A plug-in module is locked in its bay by a small piece that an M3 screw swings out through the bay's wall. We need that piece.

Measure from the screw's axis. The screw has a nylon patch that drags the piece round by a quarter turn, from upright to pointing outward; after that the thread must clamp it against the plastic in front. It turns in a pocket of the module's corner: a flat wall 3.15 mm inward, a roof 6.8 mm above, and 3.6 mm of depth along the screw. The pocket is open outward and downward, where the module's skin lies 3.7 mm from the axis. Parked, the piece must stay inside the skin.

The bay's wall begins 4.4 mm outward. Locked, reach at least 1.5 mm past that, and 3.5 at most. The flat wall is the only stop at both ends of the swing. A pull of 50 N on the module lands on the tip. Indoor air, -20 to 60 °C; 100,000 a year.

The thread sets the thickness: 2 mm gives four turns of M3. It's a flat blank, so I stamp it from DC01 strip, drill and tap it, tumble it and plate it with zinc.

The long arm reaches 6.5 mm from the axis, 2.1 past the wall's inner face. The heel and the inner side both lie 3 mm from the axis. Each comes flat against the pocket's wall, with 0.15 mm of play, at one end of the swing. The corner between them has to pass that wall on the way. Left square it would reach 4.2 mm and jam; with a radius of 2.9 it reaches 3.04.

The back lies 3.5 mm out, so the parked pawl stays 0.2 inside the skin. This leaves 6.5 - 3 = 3.5 mm of steel beside the hole. With 50 N at the tip the stress there is 50 x 6.5 / (3.5 x 2² / 6) = 139 MPa, only just below the 140 at which DC01 may yield.

The model, in CadQuery:

```python
"""Locking pawl. Its round corner lets it swing a quarter turn; its square heel ends the swing."""

import cadquery as cq

THREAD = 3
PAWL_T = 2
PAWL_HEEL = 3
PAWL_BACK = 3.5
PAWL_REACH = 6.5

# corners (x, y, radius)
PAWL = [(-PAWL_BACK, -PAWL_HEEL, 1), (PAWL_HEEL, -PAWL_HEEL, 2.9), (PAWL_HEEL, PAWL_REACH, 2), (-PAWL_BACK, PAWL_REACH, 1)]

result = (
    cq.Workplane("XY")
    .polyline([(x, y) for x, y, radius in PAWL])
    .close()
    .moveTo(0, 0)
    .circle(THREAD / 2)
    .extrude(PAWL_T)
)

for x, y, radius in PAWL:
    corner = cq.selectors.NearestToPointSelector((x, y, PAWL_T / 2))
    result = result.edges(corner).fillet(radius)
```
